Eight M8 screws hold a welding robot's elbow reducer. They are reached from outside through two curved slots in the aluminium arm, four screws to a slot. Left open, the slots fill with spatter and grinding dust, and the hexagon sockets can't be used again.

Design the plug for one slot. The slot is 16 mm wide and follows an arc of 35 mm radius. The centres of its round ends are 78° apart. From its floor, the screw heads rise 9.6 mm, and the slot is at least 18 mm deep everywhere. The plug must stay in while the arm swings, yet come out by hand tool when the elbow is serviced. Nothing may stand out of the arm. Quantity: 800 a year.

A soft plug that grips the slot's walls needs no fastener, and silicone stands hot spatter better than common rubbers. It is cut by laser from 5 mm sheet, so the curved outline needs no mould.

The plug follows the slot's arc and round ends but is 0.2 mm larger all round. At 16.4 mm in a 16 mm slot it is squeezed by 2.4%, which holds it against the swinging of the arm.

It is pushed down until it rests on the screw heads, so its depth sets itself. The top then lies 9.6 + 5 = 14.6 mm above the floor, more than 3 mm below the arm's surface even where the slot is shallowest. A hook or small screwdriver at one end lifts it out. Both slots take the same piece.

CAD program (build123d, mm):

```python
"""Elbow screw cap."""

import functools
import math
from typing import NamedTuple
from build123d import *

ARM_LENGTH = 600  # axis 2 to axis 3
ARM_TOP = (0, ARM_LENGTH)  # x and z in the arm's frame


class Channel(NamedTuple):
    """A milled arc round a centre, between two angles; its ends are round."""
    way: str
    top: float
    floor: float
    centre: tuple
    radius: float
    width: float
    angles: tuple


def point(way, level, spot=(0, 0)):
    u, v = spot
    return Vector({"X": (level, u, v), "Y": (u, level, v), "Z": (u, v, level)}[way[1]])


def across(axis, level):
    """The sketch plane square to an axis, with the two other coordinates as its own."""
    return {"X": Plane.YZ.offset(level), "Y": Plane.XZ.offset(-level), "Z": Plane.XY.offset(level)}[axis]


def polar(radius, angle, centre=(0, 0)):
    return centre[0] + radius * math.cos(math.radians(angle)), centre[1] + radius * math.sin(math.radians(angle))


def arc_slot(centre, radius, width, angles):
    half, (first, last) = width / 2, angles
    inner, outer = ([polar(r, a, centre) for a in (first, (first + last) / 2, last)] for r in (radius - half, radius + half))
    tips = [polar(half, a + turn, polar(radius, a, centre)) for a, turn in ((first, -90), (last, 90))]
    return Face(Wire([Edge.make_three_point_arc(*three) for three in (outer, (outer[2], tips[1], inner[2]), inner[::-1], (inner[0], tips[0], outer[0]))]))


def slab(face, axis, start, end, taper=0, mode=Mode.ADD):
    """Extrudes a face of the two other coordinates along an axis."""
    return extrude(across(axis, start) * face, abs(end - start), point("+" + axis, math.copysign(1, end - start)), taper=taper, mode=mode)


BOLT_GROUP_R, BOLT_GROUPS, BOLT_GROUP = 35, (0, 180), (-39, -13, 13, 39)  # the threads of reducer 3 lie in two groups, between its crankshafts
ARM_OUTER = -148
TOP_SLOTS = [Channel("-Y", ARM_OUTER, -122.4, ARM_TOP, BOLT_GROUP_R, 16, (middle + BOLT_GROUP[0], middle + BOLT_GROUP[-1])) for middle in BOLT_GROUPS]  # over the screws of reducer 3


def slot_filler(c, grow, thickness):
    with BuildPart() as filler:
        slab(arc_slot((0, 0), c.radius, c.width + 2 * grow, c.angles), "Z", 0, thickness)
    return filler.part


@functools.cache
def make_elbow_screw_cap():
    """Is pushed into its slot, down onto the heads of the screws. They lie at z = 0, 9.6 above the slot's floor; the origin is the centre of the slot's arc."""
    return slot_filler(TOP_SLOTS[0], 0.2, 5)


result = make_elbow_screw_cap()
```
